- Under the heating plate of a dry bath incubator, this part carries a felt mat, 196 x 158 x 10 mm, and screens the sides of the heater space.
- Datum: centre of the plane on top of four pillars, z up.
- M4 studs at (±70, ±66) clamp it between the pillars, 8 mm across flats, and 10 mm ceramic spacers, 14 mm high.
- The pressure plate, 195 x 157 x 1.5 mm, lies on the spacers. The heating plate starts 3 mm above their tops and must not be touched, or heat bypasses the spacers.
- Wires and a cut-out's terminals pass through the middle. The outermost, two heater wires, reach about 24.2 mm from the centre. The opening's edge gets a silicone strip that takes 1 mm all round.
- A seal above projects to 204 x 166 mm; drips from it should fall past.
- Load: 3.55 kg of hot parts and 15 N of tubes, about 12.5 N per stud.
- Heater up to 150 °C.
- Quantity: 1,000 a year.

Four clamped joints run through this sheet beside a heater, so it must not creep when warm. Steel holds the studs' tension where a plastic tray would slowly give. The load itself is small: 12.5 N on a pillar's end face of about 39 mm² is 0.3 MPa. Galvanised sheet needs no painting after it is cut and folded.

The outside is 200 x 162 mm, so the seal overhangs it by 2 mm all round. The sheet is 1 mm thick, bent to a 1 mm inside radius, which leaves a flat floor of 196 x 158 mm, exactly the mat's size. With 1.5 mm sheet and an equal radius the flat would shrink to 194 mm, and the mat would ride up the bends.

The four walls rise to 17 mm. They cover the pressure plate's edge with 1.5 mm to spare sideways and stop 1 mm short of the heating plate. The corners are left open, so each wall folds freely.

The 56 mm hatch is 54 mm inside its edge strip, 2.8 mm clear of the heater wires. Stud holes are 4.5 mm.

The model, in CadQuery:

```python
"""Pan."""

import math

import cadquery as cq

SIDES = (-1, 1)


def corners(x, y):
    return [(i * x, j * y) for i in SIDES for j in SIDES]


PILLARS = corners(70, 66)
PLATE = (200, 162, 12)
PAN, PAN_T, PAN_HIGH, HATCH_D = PLATE[:2], 1, 17, 56


def flange(long, high, t):
    """A right-angled bend, inside radius t, that leaves a sheet's edge along +x and stands high above its underside."""
    c = math.sqrt(0.5)
    return (
        cq.Workplane("XZ")
        .moveTo(0, 0)
        .threePointArc((2 * t * c, 2 * t - 2 * t * c), (2 * t, 2 * t))
        .lineTo(2 * t, high)
        .lineTo(t, high)
        .lineTo(t, 2 * t)
        .threePointArc((t * c, 2 * t - t * c), (0, t))
        .close()
        .extrude(long / 2, both=True)
    )


def pan_floor():
    return (
        cq.Workplane("XY")
        .rect(PAN[0] - 4 * PAN_T, PAN[1] - 4 * PAN_T)
        .extrude(PAN_T)
        .cut(cq.Workplane("XY").circle(HATCH_D / 2).extrude(PAN_T))
        .cut(cq.Workplane("XY").pushPoints(PILLARS).circle(2.25).extrude(PAN_T))
    )


pan = pan_floor()
for turn, reach, long in ((0, *PAN), (90, *PAN[::-1])):
    side = flange(long - 4 * PAN_T, PAN_HIGH, PAN_T).translate((reach / 2 - 2 * PAN_T, 0, 0))
    for angle in (turn, turn + 180):
        pan = pan.union(side.rotate((0, 0, 0), (0, 0, 1), angle))

result = pan
```
